- Hangs a boom link's pivot below the forearm of a toy robot arm.
- Datum: centre of a 7.6 mm peg hole through the side of a forearm bar. The hole is level and square to the bar, which is 9.9 mm wide and 9.8 mm high. Near each end its wall has a window above and below, 3 mm wide and from 2.8 to 4 mm deep, in which the beads of a peg catch.
- Pivot: parallel to that hole, 10 mm in front of it and 10 mm below. It takes the head of a pivot peg: 7.6 mm mouth, 4 mm deep, then a 6.2 mm ring.
- The link swings right beside the pivot, in the next 10 mm layer.
- Load: up to about 20 N along the link, in either direction, when the gripper is blocked.
- It must not turn about its fixing, and should come off by hand.
- 40,000 a year.

Only one hole in the bar is given, and a single round peg would let the piece turn under 20 N at a lever of up to 14 mm. So the body is a two-cell brick lying directly under the bar, with a gap of 0.15 mm. As soon as it starts to turn, its flat top meets the bar's underside.

A plate 4 mm thick rises from the body past the side of the bar and carries a hollow boss, which snaps into the hole. The pivot hole sits in the front cell. The body is 9.8 mm thick there, so the link has its own layer beside it. The rear cell has an upright cross hole.

ABS suits the snap fit. It yields at about 40 MPa and should see no more than 20 here, which sets the thickness of the plate. The link pulls in the next layer, 16.9 mm from the middle of the plate: 20 N x 16.9 mm = 338 N mm, which on a section of 9.7 x 3.95 mm gives 13 MPa. A plate of 2.6 mm would see 31 MPa. The plate covers the whole side of the rear cell, which has no pocket or windows there: round an open pocket, the plate's foot would stand on walls 1.05 mm thick. The price is that a peg in the cross hole catches by one bead only, on the link's side. Over that hole the wall is 5.1 mm thick, so the piece cools more slowly and its outer side may sink a little, which does no harm. The piece is injection moulded and parted under the plate, with the boss and the pivot hole both in the opening direction; a slide forms the cross hole.

The model, in CadQuery:

```python
"""Knuckle. Plugs into a cross hole of the forearm frame and carries a pivot below it.
The origin is the middle of the rear cell, 10 mm below the centre of that hole; y points up, -x to the front and z away from the link."""

import cadquery as cq

PITCH = 10
WIDE, THICK = 9.9, 9.8  # section of a rod
HALF, EDGE = THICK / 2, PITCH / 2  # from the middle of a cell to its face, and to where the next cell begins
DRAFT, POCKET_DRAFT = 0.6, 1.5
MOUTH, RING, RING_LENGTH, RING_WAIST = 7.6, 6.2, 2, 0.5  # a hole has two mouths and a narrow ring between them, drafted to its waist
SEAT = (PITCH - RING_LENGTH) / 2  # how far a peg enters a cell
LEAD_IN = 0.3
FLARE = 0.05
MOUTH_LEAD, THROAT, RAMP, GROOVE = 2.2, 2.8, 0.3, 7.72  # behind its throat a mouth has a groove of 1.6%, from which the core pin strips
LATCH_WINDOW = (3, 1.2)  # a slide cannot strip, so its holes have two windows in place of the groove
TUBE = 9.7  # outside of the wall round a hole
POCKET = 3  # depth of the pocket between the tubes
PRESS = 0.09
PEG, PEG_BORE = MOUTH + PRESS, 5.4
BEAD, BEAD_WIDE, PEG_SLIT = GROOVE + PRESS, 2.4, (1.2, 3)  # the beads of a peg span 0.21 more than a throat: twice the moulding tolerance
KNUCKLE_PLATE = 4  # the link's pull bends the plate, at 13 MPa


def spun(points, plane="XZ"):
    """A solid of revolution about the y axis of the plane, from its (radius, height) outline."""
    return cq.Workplane(plane).polyline(points).close().revolve(360, (0, 0, 0), (0, 1, 0))


def throat(depth, lead=2 * LEAD_IN, flare=0.14):
    """Outline of a plain peg hole that opens toward +z on the face of a cell whose middle is the origin."""
    return [(0, EDGE), (MOUTH / 2 + flare, EDGE), (MOUTH / 2, EDGE - lead), (MOUTH / 2, EDGE - depth)]


def mouth():
    """The same with the groove into which the beads of a peg snap."""
    return throat(THROAT, MOUTH_LEAD, FLARE) + [
        (GROOVE / 2, EDGE - THROAT - RAMP),
        (MOUTH / 2, EDGE - THROAT - 2.5 * RAMP),
        (MOUTH / 2 - 0.01, EDGE - SEAT),
    ]


def lattice_hole():
    half = mouth() + [(RING / 2 + 0.02, RING_LENGTH / 2)]
    return spun(half + [(RING / 2, -RING_WAIST)] + [(r, -z) for r, z in reversed(half)])


def cross_hole():
    """Lies along y and opens toward -y."""
    return spun([(r, -z) for r, z in throat(PITCH) + [(0, -EDGE)]], "XY")


def latch_windows():
    """Pierce the lower wall of the cross hole, where the beads of a peg come to rest."""
    wide, long = LATCH_WINDOW
    y = EDGE - THROAT - long / 2
    return cq.Workplane("XY").pushPoints([(0, -y), (0, y)]).rect(wide, long).extrude(-PITCH)


def pocket():
    """The drafted pocket in the lower face, round the tubes of both holes."""
    lower = cq.Workplane("XY", origin=(0, 0, -HALF))
    length = PITCH + MOUTH / 2
    upright_tube = lower.center(-PITCH, 0).circle(TUBE / 2).extrude(POCKET, taper=-POCKET_DRAFT)
    flat_tube = cq.Workplane("XZ").circle(TUBE / 2 - 0.05).extrude((MOUTH + 0.4) / 2, both=True)
    return (
        cq.Workplane("XY", origin=(0, 0, -HALF))
        .center(MOUTH / 2 - length / 2, 0)
        .rect(length, MOUTH)
        .extrude(POCKET, taper=POCKET_DRAFT)
        .cut(upright_tube)
        .cut(flat_tube)
    )


def peg_end(root):
    """A hollow peg from its root to its tip, which enters a cell at z = 0, with a bead at +y and at -y.
    It is slit into two legs, and drafted where the mould opens along it."""
    tip, outer, inner = SEAT - 0.1, PEG / 2, PEG_BORE / 2
    beads = spun([
        (PEG - BEAD / 2, THROAT - RAMP),
        (BEAD / 2, THROAT + RAMP),
        (PEG - BEAD / 2, tip - LEAD_IN),
    ]).intersect(cq.Workplane("XY").box(BEAD_WIDE, PITCH, PITCH))
    slit = (
        cq.Workplane("XY")
        .workplane(offset=tip)
        .rect(PITCH, PEG_SLIT[0])
        .extrude(-PEG_SLIT[1], taper=DRAFT)
    )
    foot = [(inner - FLARE, root), (outer + FLARE, root), (outer, MOUTH_LEAD)]
    return (
        spun([*foot, (outer, tip - LEAD_IN), (outer - LEAD_IN, tip), (inner, tip)])
        .cut(slit)
        .union(beads)
    )


# the plate stands on the closed face
brick = (
    cq.Workplane("XY", origin=(-PITCH / 2, 0, HALF))
    .rect(PITCH + WIDE, WIDE)
    .extrude(-THICK, taper=DRAFT)
    .cut(pocket())
    .cut(lattice_hole().translate((-PITCH, 0, 0)))
    .cut(cross_hole())
    .cut(latch_windows())
)

plate = (
    cq.Workplane("XY", origin=(0, PITCH / 2, HALF))
    .rect(WIDE - 0.2, PITCH + WIDE - 0.2)
    .extrude(KNUCKLE_PLATE, taper=DRAFT)
    .cut(cq.Workplane("XY", origin=(0, PITCH, HALF)).rect(PITCH, PITCH).extrude(0.05))
)

boss = peg_end(-0.4).rotate((0, 0, 0), (1, 0, 0), 180).translate((0, PITCH, PITCH - EDGE))

result = brick.union(plate).union(boss)
```
